The forearm of a small robot swings on this shaft, which turns with it in two bronze bushes in the upper arm.

All positions are from the arm's middle, left positive. The bushes have a 12 mm bore and lie from ±75 to ±81 mm, where their outer faces are. Forearm plates with 12 mm holes sit at ±45 to ±48 mm. From there to ±74.8 mm follow a drive hub on the right and a stop cam on the left, each with a 12 mm bore and a keyway 4 mm wide and 1.8 mm deep. When the joint hits its stop, 11 N m passes through the shaft from hub to cam. Free belt wheels run on needle rollers on the shaft between ±14 and ±45 mm.

Belts pull 350 N at -58 mm, 145 N at ±21.5 and 155 N at ±35.5; add them up. Total end play should be 0.4 mm, and whatever sets it must come off from outside. Yearly need: 150.

Hardened ground shafting serves both the needle rollers and the bronze bushes. It is ground to 11.96 mm, which leaves 0.04 mm of running play in the bushes.

The shaft is 162.4 mm long, so each end stands 0.2 mm proud of its bush. Both ends are tapped M5, 10 mm deep. A washer there clamps on the shaft's end and not on the bush, and the two gaps make the 0.4 mm of end play.

Two keyseats, 16 mm long, 4 mm wide and 2.5 mm deep, lie at ±66 mm, inside hub and cam. Both face the same way, so hub and cam keep their angle to each other. The stop's 11 N m puts 11 / 0.006 = 1,830 N on a key. Over 12 x 1.5 mm of straight flank that is 102 MPa.

With all belts added, bending peaks at 19.2 N m, 21.5 mm right of the middle: 19,200 / 168 = 114 MPa.

The model, in CadQuery:

```python
"""Elbow shaft."""

import cadquery as cq

LEAD = 0.5  # lead-in chamfer
RUN = 0.04  # a journal under its plain bush
JOINT_PLAY = 0.4  # end play of the elbow, whose end washers span two plates of stock thickness
SHAFT_D = 12
PITCH = {2: 0.4, 3: 0.5, 4: 0.7, 5: 0.8, 6: 1}  # coarse threads
KEY_W = 4
KEY_SEAT = 2.5
KEY_L = 16
BUSH_T = 2
PLATE_T = 3
UPPER_Y = 76
ELBOW_KEY_Y = 66
SIDES = (1, -1)


def tapped(body, end, d, depth):
    """A blind thread, and the tap drill's hole beyond it."""
    body = body.faces(end).workplane(origin=(0, 0, 0)).hole(d, depth)
    return body.faces(end).workplane(origin=(0, 0, 0)).hole(d - PITCH[d], depth + 3 * PITCH[d])


def keyseats(d, keys):
    """On a shaft about z, looking along x; each key is its middle and length."""
    seats = cq.Workplane("YZ", origin=(d / 2 - KEY_SEAT, 0, 0))
    for z, length in keys:
        seats = seats.pushPoints([(0, z)]).slot2D(length, KEY_W, 90)
    return seats.extrude(2 * KEY_W)


ELBOW_END = UPPER_Y + PLATE_T + BUSH_T + JOINT_PLAY / 2

shaft = (
    cq.Workplane("XY")
    .circle((SHAFT_D - RUN) / 2)
    .extrude(ELBOW_END, both=True)
    .faces("|Z")
    .edges()
    .chamfer(LEAD)
    .cut(keyseats(SHAFT_D, [(s * ELBOW_KEY_Y, KEY_L) for s in SIDES]))
)
for end in (">Z", "<Z"):
    shaft = tapped(shaft, end, 5, 10)

result = shaft
```
